Twelve sample cups ride on this part, the lower deck of a carousel's rack. The cups stand on a 304 mm circle, each with a 45 mm foot and a 68 mm rim, and weigh 0.2 kg full. Drips from the rims should land on the part.

Everything is centred on the carousel's axis. The hub below has a 100 mm face, a 29.8 mm spigot, three M4 threads on an 84 mm circle at 90°, 210° and 330°, and a 6 mm drive pin on the same circle at 262°. Above, three Ø8 posts with M4 threads stand at 92 mm radius, at 90°, 210° and 330°. They carry an upper ring that people lean on; one post can then press down with 172 N.

At this part's height the cup sensor's nearest face is 210 mm from the axis. Water and dilute reagents are normal. 100 racks a year.

A flat disc does the whole job, so I laser cut it from 2.5 mm 6061-T6 and coat it with black epoxy against reagents. The holes at the hub are masked, so coating doesn't spoil the fit.

The cups' rims reach 186 mm from the axis. A radius of 197 mm catches drips 11 mm beyond them and clears the sensor by 13 mm.

The centre hole is 30.1 mm, 0.3 mm over the spigot. A 6.2 mm hole takes the drive pin and allows the rack only one position. Hub and post screws get 4.5 mm holes.

The worst load is the pressed post, 42 mm outside the hub's face: 172 × 42 = 7.2 N m. Spread at 45° from the post, about 92 mm of plate carries it: 7,200 / (92 × 2.5² / 6) = 75 MPa. This alloy yields near 240 MPa, so the plate springs back.

CAD program (OpenSCAD, mm):

```openscad
// Rack plate.

$fn = 96;

HUB_PCD = 84;
SPIGOT_D = 30;
DRIVE_PIN_ANGLE = 262;
RACK_R = 197;
RACK_T = 2.5;
POST_R = 92;
POST_ANGLE = 90;
CLEAR_M4 = 4.5;

module circle_of(r, count, start = 0) {
    for (k = [0 : count - 1])
        rotate(start + 360 * k / count)
            translate([r, 0])
                children();
}

linear_extrude(RACK_T)
    difference() {
        circle(RACK_R, $fn = 360);
        circle(SPIGOT_D / 2 + 0.05);
        circle_of(HUB_PCD / 2, 1, DRIVE_PIN_ANGLE)
            circle(3.1);
        for (r = [HUB_PCD / 2, POST_R])
            circle_of(r, 3, POST_ANGLE)
                circle(CLEAR_M4 / 2);
    }
```
